A motor's holding brake grips a friction disc, and this part ties that disc to the shaft.

- Shaft seat: 28 mm, with a shoulder at one end and a circlip 20 mm further back. The key is 8 mm wide, 18 mm long, and stands 3 mm out of the shaft.
- The disc is phenolic, 4 mm thick where it is driven, and lies 13.5 to 17.5 mm from the shoulder. Its hole will be made to match. It must slide freely along the shaft.
- Torque: 16 N m, both ways, with no more than a degree of backlash.
- The disc is pushed on from the circlip's end, out of sight.
- A ring with a 46 mm bore surrounds the last 2 mm.
- 20,000 a year.

The soft partner is the phenolic disc, so I spread the torque over many teeth. Sixteen, between radii of 19.5 and 22 mm, share 16 / 0.0208 = 770 N, about 48 N each. They taper from 4.6 mm at the root to 2.8 mm at the tip. At 44 mm across they clear the 46 mm ring by 1 mm all round.

Pressing and sintering gives the teeth, their lead-ins and the keyway in one step; only the bore is sized afterwards, to 28.04 mm. The 20 mm length fills the space from shoulder to circlip.

The keyway is the weak place. I put a tooth right over it, which leaves 4.7 mm of metal above its middle and 1.8 mm at its corners, thinning to 0.8 mm there at the chamfered rear face. The teeth's rear ends are chamfered over 0.8 mm, so the disc finds them when the shaft is turned.

The model, in CadQuery:

```python
"""Brake hub. The teeth's rear ends are chamfered all round, to find the friction disc."""

import math
import cadquery as cq

HUB_SEAT_D = 28
HUB_L = 20
HUB_KEY = (8, 7, 18)
HUB_KEYWAY = 3.3
HUB_PLAY = 0.04
TEETH, TOOTH_TIP_R, TOOTH_ROOT_R, TOOTH_WIDTHS, TOOTH_LEAD = 16, 22, 19.5, (2.8, 4.6), 0.8


def tan(degrees):
    return math.tan(math.radians(degrees))


def spline_outline(play=0, z=0):
    """The outline of the hub's teeth at height z; a negative play shrinks it all round, for the start of the chamfer."""
    flank = math.degrees(math.atan2(TOOTH_WIDTHS[1] - TOOTH_WIDTHS[0], 2 * (TOOTH_TIP_R - TOOTH_ROOT_R)))
    tip, root = (width / 2 + play * tan(45 - flank / 2) for width in TOOTH_WIDTHS)
    tooth = [(TOOTH_ROOT_R + play, -root), (TOOTH_TIP_R + play, -tip), (TOOTH_TIP_R + play, tip), (TOOTH_ROOT_R + play, root)]
    points = []
    for k in range(TEETH):
        a = 2 * math.pi * k / TEETH
        points += [(x * math.cos(a) - y * math.sin(a), x * math.sin(a) + y * math.cos(a)) for x, y in tooth]
    return cq.Workplane("XY").workplane(offset=z).polyline(points).close()


hub = spline_outline().extrude(HUB_L - TOOTH_LEAD)
hub = hub.union(spline_outline(-0.2, HUB_L - TOOTH_LEAD).extrude(TOOTH_LEAD, taper=45))

bore = (
    cq.Workplane("XY")
    .circle((HUB_SEAT_D + HUB_PLAY) / 2)
    .extrude(HUB_L)
    .union(
        cq.Workplane("XY").box(
            HUB_KEY[0] + HUB_PLAY, HUB_SEAT_D / 2 + HUB_KEYWAY, HUB_L, centered=(True, False, False)
        )
    )
)

result = hub.cut(bore)
```
